- Job: line and protect one end of a foam wheel segment on a rolling aircraft, and join it to a stay.
- Datum: wheel centre; y runs out through the segment's middle, x along it, z across the rim.
- Foam: inner radius 343 mm, outer radius 400 mm, 120 mm wide. It ends at a flat face through (-286.7, 184.2), which leans 28° from y toward -x.
- A slot 50 mm high with 8.5 mm corner radii, centred on z = 0, runs from that end to 35.5° from y. A 46 mm tongue enters it, so it must stay open.
- The foam's inner face has a pocket in each prong, 20 mm high, 100 mm long and 37 mm deep, with its middle 45° from y and at z = 41 or -41. From 33° toward y the foam is hollow behind a 4 mm inner wall.
- Stay: 14 mm tube parallel to y at x = -168, ending at y = 288.8. Another fitting rings it up to y = 261.
- A battery tray fills x > -150 up to y = 281.
- Load: 40 N from the floor on this end, indoors.
- Nine a year.

The bracket has to spread a 40 N floor load from weak foam into one tube, and follow a curved, bevelled end. Sintered PA12 gives that shape without a mould, which nine a year would not repay.

It is a thin channel bonded over the foam. A 1.5 mm wall lies on the inner face, and 1.5 mm flanges reach 23 mm up each side, so the foam is held in shear as well as by its inner face. The foam's pockets leave the inner wall about 2,600 mm² of glue on each prong. The same wall turns up the bevelled tip, but only to 366 mm radius. It guards the inner 26 mm of the foam's end face; the outer 38 mm, up to the tread, stays bare and open to knocks. That misses the job of protecting this end. The 1.5 mm tip wall must run on up both prongs to 397 mm radius, within the foam's outline; the last 3 mm stay bare so that foam, not a hard edge, meets the floor.

The 50 mm slot is cut straight through, which leaves two prongs and adds nothing inside the tongue's path. The prongs join between 35.5° and 25°, and the stay's boss stands there. The boss is 21 mm across and begins at y = 266.8, clear of the ring on the stay. Its 14.3 mm bore is 22 mm deep, which gives about 970 mm² of glue area, and has a lead-in.

CAD program (CadQuery, mm):

```python
"""Fork bracket. Lines the fork end of an arc, and takes its stay."""

import math
import cadquery as cq

LINK = 550                                  # side of the aircraft's triangular frame, inside the wheel
CORNER = LINK / 2
APOTHEM = CORNER * math.tan(math.radians(30))   # wheel centre to a side of that frame, from which the stay's sizes count
CLOSED = 120                                # degrees of the wheel to each segment
SLIP = 0.3                                  # play of a printed bore on a tube
RIM_R = 400
RIM_INNER = 343
RIM_WIDTH = 120
FORK_TIP, FORK_BEVEL = -57.5, 28            # degrees: the tip's place from y, and the lean of its flat face
SLOT_ROOT, SLOT_WIDTH, SLOT_ROUND = -35.5, 50, 8.5
BRACKET_WALL = 1.5
STRIP_R = 366
BRACKET_R = RIM_INNER - BRACKET_WALL
STRIP_END = -25
CAP_ROUND = 5
STAY_D, STAY_FOOT, STAY_SOCKET_D = 14, 15, 21
FORK_STAY_X, FORK_STAY, FORK_BOSS_Y = -168, 115, 108
STAY_SOCKET = 38
LEAD_IN = 0.4


def on_rim(r, angle):
    """The point at a radius and an angle round the rim."""
    return (r * math.sin(math.radians(angle)), r * math.cos(math.radians(angle)))


def sector(inner, outer, start, end):
    """The plan of a stretch of the rim between two radii and two angles."""
    middle = (start + end) / 2
    return (
        cq.Workplane("XY")
        .moveTo(*on_rim(inner, start))
        .threePointArc(on_rim(inner, middle), on_rim(inner, end))
        .lineTo(*on_rim(outer, end))
        .threePointArc(on_rim(outer, middle), on_rim(outer, start))
        .close()
    )


def fork_sector(inner, outer, end, setback, width):
    """Such a stretch, as wide as given, that begins at the fork's bevelled tip."""
    beyond_tip = (
        cq.Workplane("XY")
        .box(RIM_WIDTH, 2 * RIM_WIDTH, 2 * width)
        .translate((setback - RIM_WIDTH / 2, 0, 0))
        .rotate((0, 0, 0), (0, 0, 1), FORK_BEVEL)
        .translate((*on_rim(BRACKET_R, FORK_TIP), 0))
    )
    return sector(inner, outer, -CLOSED / 2, end).extrude(width / 2, both=True).cut(beyond_tip)


def fork_slot():
    """The fork's slot, drawn outside the rim and looking in along the radius at its root."""
    face = cq.Plane(
        origin=(*on_rim(RIM_R, SLOT_ROOT), 0),
        xDir=(*on_rim(1, SLOT_ROOT - 90), 0),
        normal=(*on_rim(-1, SLOT_ROOT), 0),
    )
    section = (
        cq.Sketch()
        .push([(RIM_R / 4, 0)])
        .rect(RIM_R / 2, SLOT_WIDTH)
        .reset()
        .vertices()
        .fillet(SLOT_ROUND)
    )
    return cq.Workplane(face).placeSketch(section).extrude(RIM_WIDTH)


strip = (
    fork_sector(BRACKET_R, STRIP_R, STRIP_END, 0, RIM_WIDTH + 2 * BRACKET_WALL)
    .edges("|Z")
    .edges(">Y")
    .fillet(CAP_ROUND)
)

socket = cq.Workplane("XZ", origin=(FORK_STAY_X, APOTHEM + FORK_BOSS_Y, 0))
boss = socket.circle(STAY_SOCKET_D / 2).extrude(-(STAY_SOCKET + STAY_SOCKET_D))

bracket = (
    strip.union(boss)
    .cut(fork_sector(RIM_INNER, RIM_R, 0, BRACKET_WALL, RIM_WIDTH))
    .cut(fork_slot())
    .copyWorkplane(socket)
    .cskHole(
        STAY_D + SLIP,
        STAY_D + SLIP + 2 * LEAD_IN,
        90,
        depth=STAY_FOOT + FORK_STAY - FORK_BOSS_Y,
    )
)

result = bracket
```
